Link neighbouring cells in a slope mower's battery, in series.
- Each link joins two round aluminium terminals, 18 mm across and 45.4 mm apart, with their tops level.
- It carries up to 200 A for long and 300 A for seconds, and should stay cool without a fan.
- The cells swell with charge and age, and the terminals shift against each other by some tenths of a millimetre. The joints must not be strained by that.
- An insulating tray or, for half the links, an aluminium shelf lies 11 mm above the terminals.
- The cell's edge is 25 mm from the terminal's centre. The next link on the same side begins a new pair 90.8 mm further on, and must not be touched.
- The machine shakes all day.
- 4,800 a year.

Pure aluminium, 1050, welds directly to the aluminium terminals, and a laser weld can't shake loose as a screw can. A strip of 36 × 2 mm has 72 mm², so 200 A makes 2.8 A/mm². From one terminal's centre to the other's that loses about 0.7 W. At 300 A it is 1.6 W, which warms the strip by only some 0.2 °C a second.

A straight strip would pass every movement of the cells into its welds. I therefore raise a hump in the middle, 4 mm high with a 10 mm flat top, which bends instead. Its top is 6 mm above the terminals and stays 5 mm below the tray or shelf.

In solid strip the hump would be too stiff for its task. In half-hard 1050, which yields at about 105 MPa, a solid 2 mm strip bends for good after some 0.06 mm of shift. At 0.3 mm it puts about 1.9 kN into the welds: twice its plastic moment of 3.8 N m, over the height of 4 mm. The strip is therefore ten foils of 0.2 mm, formed together and then press-welded into solid ends, which begin at the terminals' edges. The 27.4 mm between them stay loose. That keeps the 72 mm² and the outline. Ten loose foils have a hundredth of the solid strip's elastic stiffness, 0.21 kN/mm instead of 21, so 0.3 mm takes about 65 N. On a lever of 2.3 mm that is 150 N mm, which the foils' joint section modulus of 2.4 mm³ turns into about 60 MPa, well below yield.

The link is 71.4 mm long, which covers both terminals and leaves 19 mm to the next link. There is a 6 mm hole over each terminal's centre. The foils are sheared from 36 mm strip, since a laser would fuse the edges of a stack. The hump is then formed in all ten together with a small die in a press brake, the ends are press-welded, and the holes are punched last, which suits 4,800 small identical pieces.

The part in CadQuery (millimetres):

```python
"""Busbar."""

import math
import cadquery as cq

SIDES = (-1, 1)
CELL = (220, 44, 102)
PAD_SQUEEZED = 1.4
CELL_PITCH = CELL[1] + PAD_SQUEEZED
BUSBAR = (36, 2)
BUSBAR_HUMP = 4
TERMINAL_D = 18
FOILS = 10
FOIL_GAP = 0.005  # only keeps the foils apart in the model; in the metal they are 0.2 thick and touch
LOOSE = CELL_PITCH / 2 - TERMINAL_D / 2  # from the middle to the solid ends, which begin at the terminals' edges


def bends(half, depth):
    """Arcs (start, middle, end) of the side view from left to right, so deep under the strip's top; all depths share their centres."""
    (crown, top), (foot, t), _ = half
    angle = math.atan2(top - t, foot - crown)
    back = math.tan(angle / 2)
    turns = (0, angle / 2, angle)
    y, z, r = crown - 2 * t * back, top - 2 * t, 2 * t - depth
    over = [(y + r * math.sin(a), z + r * math.cos(a)) for a in turns]
    y, z, r = foot + t * back, 2 * t, t + depth
    under = [(y - r * math.sin(a), z - r * math.cos(a)) for a in turns[::-1]]
    right = [over, under]
    left = [[(-y, z) for y, z in arc[::-1]] for arc in right[::-1]]
    return left + right


def layer(half, upper, lower, end, width):
    """The part of the folded strip between two depths under its top, out to end on both sides."""
    t = half[1][1]
    section = cq.Workplane("YZ").moveTo(-end, t - upper)
    for start, middle, stop in bends(half, upper):
        section = section.lineTo(*start).threePointArc(middle, stop)
    section = section.lineTo(end, t - upper).lineTo(end, t - lower)
    for start, middle, stop in reversed(bends(half, lower)):
        section = section.lineTo(*stop).threePointArc(middle, start)
    return section.lineTo(-end, t - lower).close().extrude(width / 2, both=True)


def make_busbar():
    """Ten foils, press-welded into solid ends over the terminals; between these they are loose, and their hump gives when the cells swell."""
    (wide, t), end = BUSBAR, CELL_PITCH / 2 + 13
    half = [(5, t + BUSBAR_HUMP), (11, t), (end, t)]
    bar = layer(half, 0, t, end, wide)
    for depth in [k * t / FOILS for k in range(1, FOILS)]:  # part the foils
        bar = bar.cut(layer(half, depth, depth + FOIL_GAP, LOOSE, 2 * wide))
    holes = (
        cq.Workplane("XY")
        .pushPoints([(0, s * CELL_PITCH / 2) for s in SIDES])
        .circle(6 / 2)
        .extrude(6, both=True)
    )
    return bar.cut(holes)


result = make_busbar()
```
